A delivery robot's base has a steel chassis plate, 8 mm thick, and an aluminium deck, 6 mm thick, which lies parallel to it. We need the column that holds them apart; six stand in each robot, 1,800 a year. From the chassis plate's top face as datum, the deck's underside is at 112 mm. Both plates have a 6.6 mm hole on the column's axis, and the deck's is countersunk from above, because another part lies on it. The column may have to take 800 N pressing and 400 N pulling when the robot is about to tip. It works indoors, inside a closed cover, and the deck must come off again for repairs.

The six columns set the deck level, so what counts is equal length and square ends. Turning from aluminium bar gives both, and needs no tooling. The column is 20 mm in diameter and 112 mm long.

Strength doesn't settle the diameter: 800 N on the 286 mm² left round the thread is 2.8 MPa. The broad end faces do, as they seat flat round the 6.6 mm holes and keep the deck from swaying.

Each end is tapped M6, 20 mm deep. A 20 mm screw reaches 12 mm into the column through the chassis and 14 mm through the deck, at least twice the thread's diameter, which suits aluminium. Tapping from both ends lets either plate come off alone. The outer edges have 0.5 mm chamfers, so that no burr lifts a face off its plate.

The part in CadQuery (millimetres):

```python
"""Column."""

import cadquery as cq

FORMED_WALL = 3
Z_SKIRT = 46
Z_RIM = 185
GUTTER_DEPTH = 7
CHASSIS_T = 8
Z_CHASSIS = Z_SKIRT + FORMED_WALL
Z_BASE = Z_CHASSIS + CHASSIS_T
COLUMN_D = 20
COLUMN_THREAD = (6, 20)
DECK_T = 6
Z_GUTTER = Z_RIM - GUTTER_DEPTH
Z_LOWER_DECK = Z_GUTTER - FORMED_WALL - DECK_T

EDGE = 0.5  # chamfers and lead-ins
COLUMN_L = Z_LOWER_DECK - Z_BASE

column = (
    cq.Workplane("XY")
    .circle(COLUMN_D / 2)
    .extrude(COLUMN_L)
    .edges("%CIRCLE")
    .chamfer(EDGE)
    .faces("<Z")
    .workplane()
    .hole(COLUMN_THREAD[0], COLUMN_THREAD[1])
    .faces(">Z")
    .workplane()
    .hole(COLUMN_THREAD[0], COLUMN_THREAD[1])
)

result = column
```
